Background: the two folding blades of a drone's propeller are held between a hub and this part, which closes the hub from above.

Requirements:
- It rests on the hub's middle post, 28 mm along the blades' line and 36 mm across. Four M4 screws pass through at 8 mm along and 11 mm across from the motor's axis.
- Each blade turns on an M6 bolt 32 mm from the axis, under a nylon washer 20 mm across.
- The bolt's steel bush is 0.2 mm shorter than the gap. The nut must be able to draw this part down on to the washer, so that a blade stays where it is put.
- Load: half of each blade's outward pull, 1.05 kN at 3,100 rpm.
- Rain and chemicals. Balance matters.
- 800 a year.

Everything that this part does lies in one plane, so it is a flat plate, laser-cut from 4 mm 6061 and anodised.

Its outline is symmetrical about both axes, which keeps it in balance. It is 36 mm wide over the post and narrows to rounded ends 45 mm from the middle. That covers the washers, whose edges reach 42 mm.

Beside an M6 hole, 6.6 mm wide, 24.6 mm of width remain. The pull of 1,050 N gives 1,050/(24.6 x 4) = 11 MPa. Beyond the hole there are 9.7 mm to the end.

The ends stand free past the post for 18 mm to the bolt, so the nut can draw them on to the washer. The M4 holes are 4.5 mm. A 12 mm hole goes through the middle.

The model, in FreeCAD:

```python
"""Hub plate."""

import math

import FreeCAD as App
import Part
from FreeCAD import Vector

CLEAR_M4 = 4.5
CLEAR_M6 = 6.6
SHAFT_D = 12
HUB_T = 4
HUB_W = 36
HUB_POST = 28
HUB_HOLES = (16, 22)
BLADE_AT = 32
BOTH = (-1, 1)


def corners(width, length):
    return [(a * width / 2, b * length / 2) for a in BOTH for b in BOTH]


def rounded(points):
    """A closed outline through (x, y) or (x, y, corner radius)."""
    places = [Vector(p[0], p[1], 0) for p in points]
    stops = []
    for i, point in enumerate(points):
        corner = places[i]
        if len(point) == 2:
            stops.append([corner])
            continue
        radius = point[2]
        back = (places[i - 1] - corner).normalize()
        ahead = (places[(i + 1) % len(places)] - corner).normalize()
        half_angle = back.getAngle(ahead) / 2
        reach = radius / math.tan(half_angle)
        inward = (back + ahead).normalize()
        middle = corner + inward * (radius / math.sin(half_angle) - radius)
        stops.append([corner + back * reach, middle, corner + ahead * reach])

    edges = []
    for stop, following in zip(stops, [*stops[1:], stops[0]]):
        if len(stop) == 3:
            edges.append(Part.Arc(*stop).toShape())
        edges.append(Part.LineSegment(stop[-1], following[0]).toShape())
    return Part.Face(Part.Wire(edges))


def mirrored(half):
    """The right half of an outline, and its mirror image."""
    return [*half, *[(-p[0], *p[1:]) for p in half[::-1] if p[0]]]


BLADE_PINS = [(s * BLADE_AT, 0) for s in BOTH]


def hub_plan():
    return rounded(mirrored([(HUB_POST / 2 + 6, -HUB_W / 2), (BLADE_AT + 13, -13, 11), (BLADE_AT + 13, 13, 11), (HUB_POST / 2 + 6, HUB_W / 2)]))


plate = hub_plan().extrude(Vector(0, 0, HUB_T))

holes = [Part.makeCylinder(SHAFT_D / 2, HUB_T + 2, Vector(0, 0, -1))]
for x, y in corners(*HUB_HOLES):
    holes.append(Part.makeCylinder(CLEAR_M4 / 2, HUB_T + 2, Vector(x, y, -1)))
for x, y in BLADE_PINS:
    holes.append(Part.makeCylinder(CLEAR_M6 / 2, HUB_T + 2, Vector(x, y, -1)))

result = plate.cut(holes)
Part.show(result)
```
